Design the core of a small robot wheel; two a year. Datum is its inner face, towards the robot.

- Shaft: 12 mm, ending 41.5 mm from the datum.
- Key: 4 x 4 x 16 mm, from 6.5 to 22.5 mm, its top 7.5 mm from the axis.
- Inner side: a 23 mm steel spacer bears on the datum face.
- Outer side: a 17 mm steel cap, pulled inward by a screw in the shaft's end, clamps the core against the spacer. The cap's own 12.1 mm bore swallows up to 8 mm of shaft.
- Tyre: a solid rubber ring, 40.1 mm bore, 31 mm wide, starting at the datum and bonded on.

The drive peaks at 4 N m, and landings put 500 N on the tyre. Mass counts. The wheel must come off the shaft with hand tools.

The clamp only works if the cap meets the hub before it meets the shaft's end. That needs more than 41.5 - 8 = 33.5 mm of hub, so the length is 34.5 mm and leaves 1 mm to pull up.

The hub is turned from aluminium 6061-T6 to save mass. At 4 N m the key pushes with 4 / 0.006 = 667 N. On about 12 x 1.5 mm of keyway flank that is 37 MPa, which this alloy bears.

The rim is 40 mm in diameter, 0.1 mm under the tyre's bore for the bond line, and 29.5 mm wide. A 22 mm boss, 5 mm long, makes up the rest of the length and gives the 17 mm cap its seat. The 12 mm bore is reamed, and the keyway is broached right through, 7.8 mm from the axis, which leaves 0.3 mm over the key.

The model, in FreeCAD:

```python
"""Wheel hub."""

import FreeCAD as App
import Part
from FreeCAD import Vector

LEAD_IN = 0.5
HUB_BORE = 12
WHEEL_KEY_W = 4
WHEEL_KEYWAY = 7.8
RIM_D, RIM_W, RIM_BOSS_D, RIM_BOSS_L = 40, 29.5, 22, 5


def round_bar(d, z0, z1):
    """A cylinder from z0 to z1."""
    return Part.makeCylinder(d / 2, z1 - z0, Vector(0, 0, z0))


def rims(shape, *circles):
    """The circular edges with the given (diameter, height)."""
    return [e for e in shape.Edges if isinstance(e.Curve, Part.Circle)
            and any(abs(2 * e.Curve.Radius - d) < 1e-3 and abs(e.Curve.Center.z - z) < 1e-3 for d, z in circles)]


end = RIM_W + RIM_BOSS_L
hub = round_bar(RIM_D, 0, RIM_W)
hub = hub.fuse(round_bar(RIM_BOSS_D, RIM_W, end)).removeSplitter()
hub = hub.cut(round_bar(HUB_BORE, 0, end))  # H7
hub = hub.makeChamfer(LEAD_IN, rims(hub, (RIM_D, 0), (RIM_D, RIM_W), (RIM_BOSS_D, end), (HUB_BORE, 0)))
hub = hub.cut(Part.makeBox(WHEEL_KEYWAY, WHEEL_KEY_W, end, Vector(0, -WHEEL_KEY_W / 2, 0)))

result = hub
Part.show(result)
```
